This piece joins four lifting nuts to the moving platform of a 1,000 kg transport robot. Origin: the lift's axis.

Below it:
- Nuts at (±120, ±160): 40 mm body, 62 mm flange, four M6 threads on a 51 mm circle. Each nut is turned by up to 15° either way to bring it to height.
- Guide posts at (±80, ±232): 32 mm collar and an 18 mm spigot, 12 mm long, held by a washer from above.
- All eight seats must lie in one plane.

Above it stands a steel tube, 270 mm outside and 246 inside, which carries the load. A 64 mm camera on the axis passes through. A clear cover needs four M10 threads on a 170 mm circle, at 45°; lifting eyes use them too, for the robot's 318 kg. A proximity sensor ends at (0, −208) and must see the edge 2 mm away.

Each nut pushes up with 7 kN at most. One a robot, 400 a year.

The nuts stand 200 mm from the axis and the tube's wall at 135, so the plate bends over 65 mm. With 7 kN that is 455 N m; a strip 150 mm wide and 15 thick sees 81 MPa. I cut it from 15 mm S355 and weld the tube on.

Welding warps the plate, so the seats of nuts and posts are milled afterwards, 2 mm deep, in one plane. That leaves 13 mm at the posts, 1 more than their spigots, so the washers clamp the plate.

The nuts' screws pass through curved slots of ±15°. With 40.5 and 18.5 mm bores, nuts and posts find their own places before they are tightened.

A 120 mm bore clears the camera by 28 mm all round. The outline reaches out to y = ±254 round the posts and stands back to ±206 between them, which puts the edge 2 mm from the sensor.

CAD program (FreeCAD, mm):

```python
"""Carrier plate."""

import math
import FreeCAD as App
import Part
from FreeCAD import Vector

SCREW_X = 120
SCREW_Y = 160
NUT_D = 40
NUT_FLANGE = (62, 10)
NUT_CIRCLE = 51
NUT_TRIM = 15  # degrees each way in its slots, 0.2 in height: each nut is turned up to its seat before its screws are tightened
CARRIER_T = 15
CARRIER_BORE = 120
SPOT_FACE = 2
EYE_CIRCLE = 170  # four M10 hold the dome, or DIN 580 eye bolts to sling the robot through the deck's opening
CARRIER_QUARTER = [(145, 60), (156, 110), (156, 186), (104, 254), (56, 254), (44, 206)]
GUIDE_X = 80
GUIDE_Y = 232
GUIDE_COLLAR_D = 32
GUIDE_SPIGOT = (18, 12)
FLOAT = 0.5  # nuts and posts find their places in the carrier, lowered, before their screws are tightened
CLEAR = {3: 3.4, 4: 4.5, 5: 5.5, 6: 6.6, 8: 9, 10: 11, 12: 13.5}
SIDES = (1, -1)  # left, right


def corners(x, y):
    return [(x, y), (-x, y), (-x, -y), (x, -y)]


def circle_of(d, count, start=0.0):
    return [(d / 2 * math.cos(a), d / 2 * math.sin(a)) for a in (math.radians(start + 360 * k / count) for k in range(count))]


SCREWS = corners(SCREW_X, SCREW_Y)
GUIDES = corners(GUIDE_X, GUIDE_Y)
EYE_THREADS = circle_of(EYE_CIRCLE, 4, 45)


def holes(points, d, depth=CARRIER_T):
    """Cylinders up from the underside; without a depth, right through."""
    return [Part.makeCylinder(d / 2, depth, Vector(x, y, 0)) for x, y in points]


def arc_slot(d, trim, width):
    """A round-ended slot along a circle about the origin, trim degrees each way from +x."""
    a = math.radians(trim)
    c, s = math.cos(a), math.sin(a)
    mid, r = d / 2, width / 2
    outer, inner = mid + r, mid - r
    edges = [
        Part.Arc(Vector(outer * c, -outer * s, 0), Vector(outer, 0, 0), Vector(outer * c, outer * s, 0)).toShape(),
        Part.Arc(Vector(outer * c, outer * s, 0), Vector(mid * c - r * s, mid * s + r * c, 0), Vector(inner * c, inner * s, 0)).toShape(),
        Part.Arc(Vector(inner * c, inner * s, 0), Vector(inner, 0, 0), Vector(inner * c, -inner * s, 0)).toShape(),
        Part.Arc(Vector(inner * c, -inner * s, 0), Vector(mid * c - r * s, -mid * s - r * c, 0), Vector(outer * c, -outer * s, 0)).toShape(),
    ]
    return Part.Face(Part.Wire(edges)).extrude(Vector(0, 0, CARRIER_T))


NUT_SEAT_D, POST_SEAT_D = NUT_FLANGE[0] + 2, GUIDE_COLLAR_D + 2


def carrier_blank():
    half = [*CARRIER_QUARTER, *((-x, y) for x, y in CARRIER_QUARTER[::-1])]
    points = [Vector(s * x, s * y, 0) for s in SIDES for x, y in half]
    blank = Part.Face(Part.makePolygon([*points, points[0]])).extrude(Vector(0, 0, CARRIER_T))
    return blank.makeFillet(12, [e for e in blank.Edges if e.BoundBox.ZLength > CARRIER_T / 2])


cuts = holes([(0, 0)], CARRIER_BORE)
cuts += holes(SCREWS, NUT_D + FLOAT)
slot = arc_slot(NUT_CIRCLE, NUT_TRIM, CLEAR[6])
for x, y in SCREWS:
    for angle in (45, 135, 225, 315):
        place = App.Placement(Vector(x, y, 0), App.Rotation(Vector(0, 0, 1), angle))
        cuts.append(slot.transformed(place.toMatrix()))
cuts += holes(GUIDES, GUIDE_SPIGOT[0] + FLOAT)
cuts += holes(EYE_THREADS, 10)

plate = carrier_blank().cut(cuts)
plate = plate.cut(holes(SCREWS, NUT_SEAT_D, SPOT_FACE) + holes(GUIDES, POST_SEAT_D, SPOT_FACE))

result = plate.removeSplitter()
Part.show(result)
```
